When a player lets go of an arcade joystick, this part brings the lever upright again, and may add at most 0.3 mm of slack at the ball, 50.5 mm above the pivot's centre. Measured down from that centre, it slides on a 5.95 mm steel shaft between a fixed flat plate at 7, with a 10 mm hole, and the floor of a cup at 21 that tilts with the shaft; a coil spring, 11 mm outside and 9.4 inside, stands on that floor and pushes up against the part at 8.5 with 8 N. The shaft tilts 8 degrees straight and up to 11 on diagonals; 30,000 a year.

The part must lie flat on the plate at rest and rock on its edge when the shaft tilts. A flange of 16 mm does that: the spring's 8 N on an 8 mm arm gives 64 N mm, or 1.3 N at the ball.

Slack depends on the length of the bore. At 12 mm long and 6.0 wide on the 5.95 shaft, it would let the ball move 0.05 / 12 × 50.5 = 0.21 mm to either side, or 0.42 mm in all, and miss the 0.3 mm limit by 0.12 mm. The bore is therefore 5.97 wide, which gives 2 × 0.02 / 12 × 50.5 = 0.17 mm in all; the limit is reached at a clearance of 0.035. Too little clearance is a risk as well: on a 6 mm bore, acetal shrinks about 0.006 mm more than steel for every 10 degrees of cooling, and a seat that grips the shaft won't bring the lever upright. The shaft's designer is asked to hold the shaft between 5.94 and 5.95; with the bore held between 5.965 and 5.975, the clearance at 20 degrees stays between 0.015 and 0.035. That is tight for reamed acetal, so a trial lot must first be reamed, gauged and tried on shafts, with seat and shaft both cold. In a room at 30 degrees the loosest pairs reach a clearance of 0.041, or 0.35 mm in all at the ball, and miss the limit; the gauging must show how many do. A moulded bore needs draft, which would spoil that fit, so it is moulded small and reamed.

Below the 1.5 mm flange the body is 9 mm across, which guides the spring from inside. It ends 19 below the centre. In an 11 degree tilt the part slides down the shaft by about 1.7 mm, and 2 mm are free before it meets the cup's floor.

Acetal slides well on steel with a little grease, and it moulds and reams cleanly.

The model, in OpenSCAD:

```openscad
// Spring seat. It centres the lever, so its greased bore is long and reamed.

$fn = 96;

FINE_DRAFT = 0.6;
PLATE_UNDER = -7;
SEAT_R = 8;
SEAT_BORE = 5.97;  // reamed, 5.965 to 5.975; at 6.0 the ball would have too much slack
SEAT_END = -19;
SPRING_TOP = -8.5;
GUIDE_D = 9;

guide_end_r = GUIDE_D / 2 - (SPRING_TOP - SEAT_END) * tan(FINE_DRAFT);

rotate_extrude()
    polygon([
        [SEAT_BORE / 2, SEAT_END],
        [guide_end_r, SEAT_END],
        [GUIDE_D / 2, SPRING_TOP],
        [SEAT_R, SPRING_TOP],
        [SEAT_R, PLATE_UNDER],
        [SEAT_BORE / 2, PLATE_UNDER]
    ]);
```
